The geophones of a seabed seismometer sit in a can part filled with silicone oil, and this lid closes it and keeps its top from swaying in the pressure case, whose bore is 228 mm. From the common axis: the can's wall is 160 mm inside and 180 mm outside, with eight M4 threads on an 85 mm radius, evenly spaced from 22.5°, and a flat gasket on top. Three M6 screws with 10 mm heads, at 100 mm radius and 60°, 180° and 300° in the floor below, are tightened with the lid already on. A 3 mm cable climbs outside the can at 30°, and the geophone leads leave the can through an M12 x 1.5 gland. The recorded band is 2 to 30 Hz, and the tube has to slide down over the lid by hand. Six a year, in dry air.

Closing the can needs a disc of only 180 mm; steadying it needs one that reaches the tube. So a single 226 mm disc does both, 8 mm thick in 6061-T6, laser cut, drilled, and grooved round its rim on the lathe.

The groove is 5 mm wide with its floor at 221.2 mm, for a 4 mm O-ring. In the 228 mm bore the ring has 3.4 mm of room, a squeeze of 15%: firm enough to steady the can, and with grease it still slides. The metal stays 1 mm off the bore.

Outside the can's wall there is room for the passages. An 11 x 22 mm slot at 30° lets the cable by, and three 11 mm holes at 100 mm radius let the post screws and their key through. Eight 4.5 mm holes take the lid's screws. The gland's thread sits at 45 mm radius, above the oil.

The model, in CadQuery:

```python
"""Can lid."""

import math
import cadquery as cq

POST_R = 100
POST_ANGLES = (60, 180, 300)
RIM_D = 226
RIM_T = 8
RIM_GROOVE = 221.2
RIM_GROOVE_W = 5
CAN_WAY_R = 99
CAN_WAY_W = 11
POST_ACCESS = 11
CAN_SCREW_R = 85
CAN_SCREWS = 8
LID_GLAND_R = 45
POWER_WAY = 30
SIGNAL_WAY = 150
WAY_W = 22
CLEAR = {2.5: 2.9, 3: 3.4, 4: 4.5, 5: 5.5, 6: 6.6, 8: 9, 12: 13, 16: 17, 18: 20}


def polar(radius, angle):
    return radius * math.cos(math.radians(angle)), radius * math.sin(math.radians(angle))


def around(radius, angles):
    """Places on a circle."""
    return [polar(radius, angle) for angle in angles]


def groove(d, width):
    """A turned groove with its floor at diameter d, from z = 0 down the z axis."""
    return cq.Workplane("XY").circle(2 * d).circle(d / 2).extrude(-width)


CAN_ANGLES = [(k + 0.5) * 360 / CAN_SCREWS for k in range(CAN_SCREWS)]


def rim_blank():
    """A disc with a groove in its rim for the O-ring that steadies it in the tube."""
    disc = cq.Workplane("XY").circle(RIM_D / 2).extrude(RIM_T)
    return disc.cut(groove(RIM_GROOVE, RIM_GROOVE_W).translate((0, 0, (RIM_T + RIM_GROOVE_W) / 2)))


def can_end():
    return (
        rim_blank()
        .faces(">Z")
        .workplane(origin=(0, 0, 0))
        .pushPoints(around(CAN_WAY_R, [POWER_WAY]))
        .slot2D(WAY_W, CAN_WAY_W, POWER_WAY + 90)
        .cutThruAll()
        .pushPoints(around(CAN_SCREW_R, CAN_ANGLES))
        .hole(CLEAR[4])
    )


lid = (
    can_end()
    .faces(">Z")
    .workplane(origin=(0, 0, 0))
    .pushPoints(around(POST_R, POST_ANGLES))
    .hole(POST_ACCESS)
    .pushPoints([polar(LID_GLAND_R, SIGNAL_WAY)])
    .hole(12)  # M12 x 1.5
)

result = lid
```
